A light robot car races on painted boards indoors, and its grip comes from two driven wheels. This part is the running surface of one wheel.

- Rim: 27.2 mm in diameter and 7 mm wide, with a ridge round its middle, 0.7 mm high, 2 mm wide at the foot and 1.4 mm near the top.
- Rolling diameter when fitted: 34 to 35 mm, since it sets the car's height.
- Load 6 N at most, 0.7 N when running. It must push with 0.2 N without slipping.
- It turns with the rim in both directions and stays on in bends, with 1 N sideways.
- Pupils change it by hand, without glue.
- Yearly need: 6,000.

To push with 0.2 N under 0.7 N the tread needs a friction of about 0.3. Soft natural rubber gives more than that on clean painted board; dust will lower it, so it needs a test. I press and cure it in a shut mould.

It holds by stretch, and the ridge keeps it from working off sideways. The bore is moulded at 26.4 mm. Fingers must stretch it by 8% to pass the ridge, 28.6 mm across, which they can manage in soft rubber; it then sits on the 27.2 mm rim, stretched by 3%. The tread, moulded at 34 mm, then grows to about 34.7 mm, inside the range.

A channel in the bore, 1.1 mm deep, takes the rim's ridge with room to spare, so the tyre sits on the rim and not on the ridge. The wall is 2.7 mm thick over the channel and about 3.7 mm beside it.

The tread is crowned by 0.8 mm across its width. Sixty-eight cross grooves, about 0.35 mm deep, give it edges. The mould parts on the crown, and the rubber strips off the core that forms the channel.

The model, in build123d:

```python
"""Tyre."""

from build123d import *

CUT = Mode.SUBTRACT
WHEEL_D, WHEEL_W = 34, 7
HUB_D = 27.2
RIDGE_W, RIDGE_H = 2, 0.7  # keeps the tyre on
TYRE_STRETCH = 0.8  # the tyre is drawn as moulded; stretched on the hub, its tread grows by 0.7
CROWN, TREAD_RIBS, TREAD_GROOVE = 0.8, 68, 0.8

seat, tread, half = (HUB_D - TYRE_STRETCH) / 2, WHEEL_D / 2, WHEEL_W / 2
crown_r = (half ** 2 + CROWN ** 2) / (2 * CROWN)
with BuildPart() as groove:
    with BuildSketch():
        with Locations((tread + 0.05, 0)):
            Circle(TREAD_GROOVE / 2)
    revolve(axis=Axis((tread - crown_r, 0, 0), (0, 1, 0)), revolution_arc=60)
one_groove = groove.part.rotate(Axis((tread - crown_r, 0, 0), (0, 1, 0)), -30)
with BuildPart() as tyre:
    with BuildSketch(Plane.XZ):
        with BuildLine():
            crown = ThreePointArc((tread - CROWN, -half), (tread, 0), (tread - CROWN, half))
            channel = HUB_D / 2 + RIDGE_H
            Polyline(crown @ 1, (seat + 0.3, half), (seat, half - 0.3), (seat, RIDGE_W / 2 + 0.2), (channel, RIDGE_W / 2 - 0.3),
                     (channel, 0.3 - RIDGE_W / 2), (seat, -RIDGE_W / 2 - 0.2), (seat, 0.3 - half), (seat + 0.3, -half), crown @ 0)
        make_face()
    revolve(axis=Axis.Z)
    with PolarLocations(0, TREAD_RIBS, start_angle=180 / TREAD_RIBS):
        add(one_groove, mode=CUT)

result = tyre.part
```
